Inside a bowl-shaped simulator cockpit, a seat with its 100 kg trainee, 110 kg together, needs a level floor, and hard braking pushes the seat back with 500 N about 200 mm above it; 20 are made a year. With the floor's middle as datum, four tabs with M6 threads support it from below at ±268 mm across and ±87 mm lengthwise, and the bowl's wall is 304 mm away all round. At the front, just above the floor, where the bowl is wider, the head of an M8 screw reaches in to 304 mm from the middle too. Two seat brackets, 240 mm long, bolt down with M6 at ±216 mm across, 42 mm behind and 138 mm ahead. Shoulder belts are anchored by 7/16 inch bolts at ±95 mm, 214.5 mm behind, and a sensor box takes M4 screws 218 mm to the right as seen from the front, 97 and 173 mm behind.

The brackets stand only 52 mm inside the supporting tabs, so the floor bends little. Half of 110 kg is 540 N, and 540 × 52 mm = 28 N·m. Over the bracket's 240 mm length a 4 mm plate has a section modulus of 640 mm³, which gives 44 MPa. Braking tips the seat and roughly doubles that at the rear, which still suits 6061 without ribs or folds.

The plate is a laser-cut disc of 294 mm radius, which leaves 10 mm to the bowl so it can be lowered in. Clearance holes of 6.6 mm serve tabs and brackets, and 11.5 mm holes the belt bolts. The sensor box's two M4 threads are tapped straight into the plate, so nobody has to hold a nut underneath. The front edge has a notch 44 mm wide and 16 mm deep, which widens the gap to the M8 screw's head from 10 to 26 mm on the way in; the plain disc would pass it too.

The model, in CadQuery:

```python
"""Seat floor."""

from math import cos, radians, sin
import cadquery as cq


def sind(angle):
    return sin(radians(angle))


def cosd(angle):
    return cos(radians(angle))


def polar(radius, angle):
    return radius * cosd(angle), radius * sind(angle)


CLEAR = {3: 3.4, 4: 4.5, 5: 5.5, 6: 6.6, 8: 9}
BELT_X = 95
SHOULDER_RUN = [(80, 600), (160, 640), (180, 712), (224, 892), (263, 1104), (281, 1130), (318, 1130), (319, 1104), (276, 922), (248, 712), (236, 632)]
LAP_Y = 52
SEAT_BOLT_X = 242
SEAT_BOLT_Y = (-148, LAP_Y)
FLOOR_R = 294
FLOOR_THICK = 4
FLOOR_NOTCH = (44, 16)
FLOOR_TABS = (72, 108, -108, -72)
FLOOR_SCREW_R = 282
BRACKET_THICK = 4
BRACKET_FOOT = 44
BRACKET_SCREW = (14, 90)
BELT_HOLE = 11.5
BELT_PLATE = 3
BELT_EYE = 15
SHOULDER_FOLD = ((38, 30), [90], BELT_PLATE, BELT_PLATE)
BOX_PLACE = (145, 135)
BOX_SCREW = (38, -73)
BOX_THREAD = 4
SIDES = (-1, 1)

BRACKET_MID = sum(SEAT_BOLT_Y) / 2
BRACKET_SCREW_X = SEAT_BOLT_X + BRACKET_THICK - BRACKET_FOOT + BRACKET_SCREW[0]
BELT_ANCHOR_Y = SHOULDER_RUN[-1][0] + BELT_PLATE / 2 - SHOULDER_FOLD[0][0] + BELT_EYE
FLOOR_SCREWS = [polar(FLOOR_SCREW_R, angle - 90) for angle in FLOOR_TABS]
BRACKET_SCREWS = [(side * BRACKET_SCREW_X, BRACKET_MID + end * BRACKET_SCREW[1]) for side in SIDES for end in SIDES]
BELT_ANCHORS = [(side * BELT_X, BELT_ANCHOR_Y) for side in SIDES]
# the box stands a quarter turn round on the floor
BOX_SCREWS = [(BOX_PLACE[0] - BOX_SCREW[1], BOX_PLACE[1] + side * BOX_SCREW[0]) for side in SIDES]

notch = (
    cq.Workplane("XY")
    .box(FLOOR_NOTCH[0], 2 * FLOOR_NOTCH[1], 4 * FLOOR_THICK)
    .edges("|Z")
    .fillet(8)
    .translate((0, -FLOOR_R, 0))
)

result = (
    cq.Workplane("XY")
    .circle(FLOOR_R)
    .extrude(-FLOOR_THICK)
    .cut(notch)
    .pushPoints(FLOOR_SCREWS + BRACKET_SCREWS)
    .hole(CLEAR[6])
    .pushPoints(BELT_ANCHORS)
    .hole(BELT_HOLE)
    .pushPoints(BOX_SCREWS)
    .hole(BOX_THREAD)
)
```
